It is the inner half of a dusty gear case that carries a floor robot's left wheel and swings 24 degrees about its motor. Places are given rearward and up from the motor's axis, depths outward from its face. The case pivots in a 28.2 mm bore through a wall that lies between -4.6 and -2.4 mm at the axis's height, and comes up to 0.2 mm nearer to the motor's face above and below. The motor is 24.4 mm across, with a 6.4 mm boss and two M2.5 threads 17 mm apart. Steel gear pins of 2 mm stand at (15.4, 7.5) and (32.2, 4.5), with gears from 2.0 and 5.3 mm; the axle's 4 mm end runs at (49.0, 1.6), from 2.0 mm outward, and pushes with up to 25 N. A spring pulls 8 N rearward at a point 39 mm from the axis, 12 degrees ahead of vertical. The spring is reached through a slot in a roof that lies 25.1 to 27.3 mm above the axis; the slot is open from -2.0 to 2.9 mm outward and from -12.5 to 9.8 mm rearward, and its rear end stops the drop. The outer half joins at 1.7 mm, and has pilots for three 2.2 x 6.5 mm screws at (59.8, -12.7), (55.2, 18.4) and (4.1, 21.4). Yearly need: 100,000.

Gear centres, pivot and spring all meet here, so one moulding holds them and no setting is needed. Glass-filled nylon keeps the centres under load.

The plate is 1.7 mm thick. A 28 mm collar round the motor is the pivot, with 0.1 mm of play all round, and a wider shoulder stays 0.3 mm off the wall at the axis's height, and at least 0.1 mm above and below. Two pads bring the material under the motor screws to 2.5 mm.

The pins press into 1.98 mm holes. The plate is too thin to grip them, so the first has a boss on the back and the second one toward its gear. The axle's end runs in a 4.16 mm bore, on 2.3 mm of length between the chamfers: 25 / (4 x 2.3) = 2.7 MPa.

The spring's horn is 3 mm thick and about 10.6 mm wide where it leaves the plate. There 8 N at 26 mm gives some 4 MPa. Three lugs take the screws to the outer half.

The part in CadQuery (millimetres):

```python
"""Left arm plate. x runs rearward and y up from the motor's axis; z runs outward from the robot's middle, and the motor's face lies at z = 98."""

import math
import cadquery as cq

LEAN = 0.6  # draft of the motor's room, the two tall bosses and the axle's bore, degrees; the other walls are straight


def polar(r, angle, about=(0, 0)):
    return about[0] + r * math.cos(math.radians(angle)), about[1] + r * math.sin(math.radians(angle))


SMALL = dict(boss=2.3, pilot=0.87, clear=1.2, deep=6.3)  # 2.2 x 6.5
PIN_GRIP = 0.99
LEAD = 0.4  # lead-in chamfer of bores and sockets
ARM_M, ARM_PINION, ARM_GEAR = 0.6, 12, 45  # three stages, 52.7 : 1
ARM_STEP, ARM_WAYS = ARM_M * (ARM_PINION + ARM_GEAR) / 2, (26, -10, -10)
IDLER_1 = polar(ARM_STEP, ARM_WAYS[0])
IDLER_2 = polar(ARM_STEP, ARM_WAYS[1], IDLER_1)
AXLE = polar(ARM_STEP, ARM_WAYS[2], IDLER_2)
ARM_IN = 98
ARM_SPLIT = 99.7
ARM_R = 16.2
ARM_NOSE = 13.3
ARM_LAYERS, ARM_PINS = (100, 103.3, 106.7), ((IDLER_1, 97.2), (IDLER_2, 99.2))  # place and inner end
ARM_SCREWS = [polar(17.9, -53, AXLE), polar(17.9, 70, AXLE), polar(17.9, 129, IDLER_1)]
COLLAR_R = 14
HORN_L, HORN_LEAN, HORN_ROOT, HORN_R, HORN_T = 39, 12, 11, (5.5, 3), 3
AXLE_STUB = 4
WELL_X = (95.6, 109.3, 113.6, 133.8)
WHEEL_MOTOR = dict(d=24.4, long=30.8, boss=6.4, high=1.6, shaft=2, reach=6, pitch=17, thread=2.5, tag=3, tags=(90, -90))
MOTOR_GRIP = 2.5


def disc(r, z0, z1, *centres):
    return cq.Workplane("XY", origin=(0, 0, z0)).pushPoints(centres or [(0, 0)]).circle(r).extrude(z1 - z0)


def cone(r, z0, z1, at=(0, 0), lean=LEAN):
    """A round that has radius r at z0 and leans inward toward z1."""
    height = abs(z1 - z0)
    tip = r - height * math.tan(math.radians(lean))
    return cq.Workplane(obj=cq.Solid.makeCone(r, tip, height, cq.Vector(*at, z0), cq.Vector(0, 0, z1 - z0)))


def link(a, ra, b, rb, z0, z1):
    """Two circles and their common tangents."""
    way = math.degrees(math.atan2(b[1] - a[1], b[0] - a[0]))
    spread = math.degrees(math.acos((ra - rb) / math.dist(a, b)))
    return (
        cq.Workplane("XY", origin=(0, 0, z0))
        .moveTo(*polar(ra, way + spread, a))
        .threePointArc(polar(ra, way + 180, a), polar(ra, way - spread, a))
        .lineTo(*polar(rb, way - spread, b))
        .threePointArc(polar(rb, way, b), polar(rb, way + spread, b))
        .close()
        .extrude(z1 - z0)
    )


way = 90 + HORN_LEAN
arm_plate = (
    link((0, 0), ARM_NOSE, IDLER_1, ARM_R, ARM_IN, ARM_SPLIT)
    .union(link(IDLER_1, ARM_R, AXLE, ARM_R, ARM_IN, ARM_SPLIT))
    .union(link((0, 0), ARM_NOSE, IDLER_2, ARM_R, ARM_IN, ARM_SPLIT))
    .union(disc(2.7, ARM_IN, ARM_SPLIT, *ARM_SCREWS))
)

# horn, motor collar and bearing bosses
boss_1, boss_2, boss_axle = ARM_LAYERS[0] - 0.15, ARM_LAYERS[1] - 0.15, ARM_LAYERS[1] - 0.3
arm_plate = (
    arm_plate
    .union(link(polar(HORN_ROOT, way), HORN_R[0], polar(HORN_L, way), HORN_R[1], ARM_SPLIT - HORN_T, ARM_SPLIT))
    .union(disc(COLLAR_R + 1.2, WELL_X[0] + 0.3, ARM_IN))
    .union(disc(COLLAR_R, WELL_X[0] + 0.3, WELL_X[0] - 2.6))
    .cut(cone(WHEEL_MOTOR["d"] / 2 + 0.2, WELL_X[0] - 2.6, ARM_IN))
    .union(cone(3.6, ARM_SPLIT, boss_axle, AXLE))
    .union(cone(2.7, ARM_SPLIT, boss_2, IDLER_2))
    .union(disc(2.7, ARM_SPLIT, boss_1, IDLER_1))
    .cut(cone(AXLE_STUB / 2 + 0.08, boss_axle, ARM_IN + 1.2, AXLE))
    .cut(cone(AXLE_STUB / 2 + 0.08 + LEAD, boss_axle, boss_axle - LEAD - 0.1, AXLE, 45))
    .union(disc(2.3, ARM_IN, ARM_PINS[0][1] - 1, IDLER_1))
)
for (at, start), mouth in zip(ARM_PINS, (boss_1, boss_2)):
    arm_plate = arm_plate.cut(disc(PIN_GRIP, mouth, start, at))
    arm_plate = arm_plate.cut(cone(PIN_GRIP + LEAD, mouth, mouth - LEAD - 0.1, at, 45))

# motor mount
screw_places = [polar(WHEEL_MOTOR["pitch"] / 2, ARM_WAYS[0] + 90 + a) for a in (0, 180)]
arm_plate = (
    arm_plate
    .union(disc(2.6, ARM_IN, ARM_IN + MOTOR_GRIP, *screw_places))
    .cut(disc(WHEEL_MOTOR["boss"] / 2 + 0.05, ARM_IN, ARM_IN + MOTOR_GRIP))
    .cut(disc(WHEEL_MOTOR["thread"] / 2 + 0.15, ARM_IN, ARM_IN + MOTOR_GRIP, *screw_places))
)

# screw holes and the horn's hole
arm_plate = (
    arm_plate
    .cut(disc(SMALL["clear"], ARM_IN, ARM_SPLIT, *ARM_SCREWS))
    .cut(disc(1.2, ARM_SPLIT - HORN_T, ARM_SPLIT, polar(HORN_L, way)))
)

result = arm_plate
```
